Above the cylinder of a small air gripper, a removable plate must keep the rod's O-ring in its gland against 20 N of air force. Taking the slot floor on the rod's axis as zero, the gland is 8 mm across with the O-ring's space ending at −1.1 mm, the rod is 4.97 mm across, and the moving drive head comes down to +3.0 mm. Two M3 screws enter from the front at 8.75 mm to each side, at −2.9 mm, through pockets 5.1 mm across and 5.7 mm deep. The plate goes in sideways along a slot 10.5 mm wide; 500 are made a year for dry indoor use.

There is no room for screw heads under the drive head, so the plate is held from the front. It has a lug at each end, 5 mm across and 5.4 mm deep, that drops into its pocket and is tapped M3 crosswise.

A spigot 7.8 mm across goes 1.1 mm into the gland and closes it over the O-ring. It has 0.1 mm of room all round, more than the lugs, so the screws clamp the lugs and do not push the spigot against the gland. The 5.3 mm hole stays clear of the rod, which must run only in its guides.

The plate is 1.6 mm thick and leaves 1.4 mm under the drive head. Across the rod hole 20 N gives 20 × 17.5 / 4 / 3.0 = 29 MPa, which suits 6061-T6. It is milled from flat bar, with spigot, hole and lugs in one set-up, and anodised.

CAD program (build123d, mm):

```python
"""Gland plate. Keeps the rod seal in its gland, and is held by the upper face screws. z = 0 lies on the floor of the jaw slot."""

from build123d import *

M3 = (3, 0.5)
LEAD = 0.3  # lead-in chamfer
BREAK = 0.2  # small edge break
SLOT_FLOOR = 32.3
GUIDE_D = 8
SCREW_X, SCREW_ROWS = 8.75, (5.3, 29.4)  # rows, like the slot floor, are heights above the gripper's base; the upper pair holds this plate
BORE_ROOF = 23.8
BUSH_L = 5
GLAND_L = 2.4
ROD_HOLE = 5.3
LUG_D = 5
LUG_BLEND = 2.1
SPIGOT_PLAY = 0.2  # more than the lugs have, so that the screws clamp the lugs and not the spigot
PLATE_T = 1.6
BUSH_TOP = BORE_ROOF + BUSH_L
PLATE_SPIGOT_L = SLOT_FLOOR - BUSH_TOP - GLAND_L
PLATE_SCREW_Z = SCREW_ROWS[1] - SLOT_FLOOR
PLATE_LUG_L = LUG_D / 2 - PLATE_SCREW_Z
SIDES = (1, -1)
LUGS = [(side * SCREW_X, 0) for side in SIDES]
UPSIDE_DOWN = Rotation(180, 0, 0)
TOP_DOWN = (Align.CENTER, Align.CENTER, Align.MAX)


def chamfered_hole(diameter, depth, edge=LEAD):
    """A hole with a lead-in at the current locations."""
    CounterSinkHole(diameter / 2, diameter / 2 + edge, depth, counter_sink_angle=90)


def lug_outline(diameter, play=0):
    """A round with a lug to each side, in line with the face screws; play widens the lugs, and is nil here."""
    with BuildSketch() as outline:
        SlotCenterToCenter(2 * SCREW_X, LUG_D + play)
        Circle(diameter / 2)
        fillet(outline.vertices().filter_by(lambda corner: abs(corner.X) < diameter / 2 and abs(corner.Y) > LEAD), LUG_BLEND)
    return outline.sketch


def lug_threads(z):
    """M3 through both lugs, for a pair of face screws."""
    with Locations(Plane.XZ), GridLocations(2 * SCREW_X, 0, 2, 1), Locations((0, z)):
        Hole(M3[0] / 2)


spigot = (GUIDE_D - SPIGOT_PLAY) / 2
with BuildPart() as plate:
    extrude(lug_outline(2 * spigot), PLATE_T, dir=(0, 0, 1))
    Cylinder(spigot, PLATE_SPIGOT_L, align=TOP_DOWN)
    with Locations(LUGS):
        Cylinder(LUG_D / 2, PLATE_LUG_L, align=TOP_DOWN)
    chamfer(plate.edges().group_by(Axis.Z)[0], LEAD)
    with Locations((0, 0, -PLATE_SPIGOT_L)), Locations(UPSIDE_DOWN):
        chamfered_hole(ROD_HOLE, PLATE_SPIGOT_L + PLATE_T, BREAK)
    lug_threads(PLATE_SCREW_Z)

result = plate.part
```
